A servo motor must stand in line with a ball screw, with a coupling between them. Heights count from the bearing plate, which has a 40 mm recess 1.5 deep and M4 threads 12 deep at x ±14.5, y ±18. The screw's end reaches 23.5 mm. The coupling, 27 mm across, lies between 10 and 36 mm; its upper hub starts at 26.5 mm and has a clamp screw at 30.5 mm, 9.5 mm off the axis, which is tightened last. A bearing retainer 35 mm across stands on the plate. The motor has a 60 mm square face, a 50 mm pilot 3 mm high, four 4.5 mm holes on a 70 mm circle and a shaft 25 mm long. Beside the housing, up to 15.5 mm high, a sensor comes within 27.5 mm of the axis. Motor torque peaks at 0.95 N m; 300 a year.

Alignment comes first, so both pilots are turned in one chucking, the motor's through the bore. The head is then milled square. The material is 6061-T6, anodised.

Height follows from the shafts. At 51.5 mm the motor's shaft ends at 26.5: it fills the upper hub and stays 3 mm off the screw.

The body is 54 mm round, which passes the sensor. Its 36 mm bore clears the retainer by 0.5 mm all round and leaves a 9 mm wall. Four M4 × 50 screws run down inside that wall, with heads sunk 9.5 mm so that the motor's pilot fits over them.

The head is 60 mm square and 14 thick. Its M4 motor threads go right through, outside the round body. The spigot is 39.97 mm across and 1.3 long, short of the recess floor. A 7 mm side hole, 9.5 off the axis and 30.5 high, lines up with the clamp screw.

CAD program (FreeCAD, mm):

```python
"""Coupling housing."""

import math

import FreeCAD as App
import Part
from FreeCAD import Vector

CLEAR = {2: 2.4, 3: 3.4, 4: 4.5, 5: 5.5, 6: 6.6}
CBORE = {4: 8, 5: 9.5}
EDGE = 1  # chamfer round the head's two faces
LEAD_IN = 0.3
BORE_EDGE = 0.5
RECESS_D = 40
HOUSING_D, HOUSING_H, HEAD_T, HEAD_CORNER = 54, 51.5, 14, 1.5
HOUSING_BORE, HOUSING_SPIGOT, HOUSING_PLAY, MOTOR_SEAT_H = 36, 1.3, 0.03, 3.5
HOUSING_SCREWS = [(x, y) for x in (-14.5, 14.5) for y in (-18, 18)]
HOUSING_CBORE = 9.5
ACCESS_D, ACCESS_Y, ACCESS_H = 7, -9.5, 30.5
MOTOR_SQ = 60
MOTOR_PCD = 70
MOTOR_PILOT_D = 50
MOTOR_SCREWS = [(i * MOTOR_PCD / 8**0.5, j * MOTOR_PCD / 8**0.5) for i in (-1, 1) for j in (-1, 1)]


def seat(d, depth, z, lead=LEAD_IN):
    """A bore with a lead-in chamfer."""
    bore = Part.makeCylinder(d / 2, depth, Vector(0, 0, z - depth))
    cone = Part.makeCone(d / 2, d / 2 + lead, lead, Vector(0, 0, z - lead))
    return [bore, cone]


def rims(part, z, radius=None):
    """The edges on the level z; with a radius, only the circles of that radius."""
    edges = [e for e in part.Edges if abs(e.CenterOfMass.z - z) < 1e-6]
    if radius is None:
        return edges
    return [e for e in edges if isinstance(e.Curve, Part.Circle) and abs(e.Curve.Radius - radius) < 1e-6]


head_z = HOUSING_H - HEAD_T
a = MOTOR_SQ / 2
b = a - HEAD_CORNER
outline = [(a, -b), (a, b), (b, a), (-b, a), (-a, b), (-a, -b), (-b, -a), (b, -a)]
points = [Vector(x, y, head_z) for x, y in outline]
head = Part.Face(Part.makePolygon(points + points[:1])).extrude(Vector(0, 0, HEAD_T))
head = head.makeChamfer(EDGE, rims(head, head_z) + rims(head, HOUSING_H))

body = Part.makeCylinder(HOUSING_D / 2, head_z)
spigot = Part.makeCylinder((RECESS_D - HOUSING_PLAY) / 2, HOUSING_SPIGOT, Vector(0, 0, -HOUSING_SPIGOT))
housing = head.fuse(body).fuse(spigot).removeSplitter()
housing = housing.makeChamfer(LEAD_IN, rims(housing, 0, HOUSING_D / 2) + rims(housing, -HOUSING_SPIGOT))

# the seat's seam lies within a screw's counterbore
seam = math.degrees(math.atan2(HOUSING_SCREWS[-1][1], HOUSING_SCREWS[-1][0]))
for tool in seat(MOTOR_PILOT_D, MOTOR_SEAT_H, HOUSING_H, BORE_EDGE):
    tool.rotate(Vector(0, 0, 0), Vector(0, 0, 1), seam)
    housing = housing.cut(tool)

through = HOUSING_H + HOUSING_SPIGOT + 2
housing = housing.cut(Part.makeCylinder(HOUSING_BORE / 2, through, Vector(0, 0, -HOUSING_SPIGOT - 1)))

for x, y in HOUSING_SCREWS:
    housing = housing.cut(Part.makeCylinder(CBORE[4] / 2, HOUSING_CBORE + 1, Vector(x, y, HOUSING_H - HOUSING_CBORE)))
    housing = housing.cut(Part.makeCylinder(CLEAR[4] / 2, through, Vector(x, y, -HOUSING_SPIGOT - 1)))

for x, y in MOTOR_SCREWS:
    housing = housing.cut(Part.makeCylinder(4 / 2, HEAD_T + 2, Vector(x, y, head_z - 1)))

access = Part.makeCylinder(ACCESS_D / 2, HOUSING_D, Vector(0, ACCESS_Y, ACCESS_H), Vector(1, 0, 0))
housing = housing.cut(access)

result = housing
Part.show(result)
```
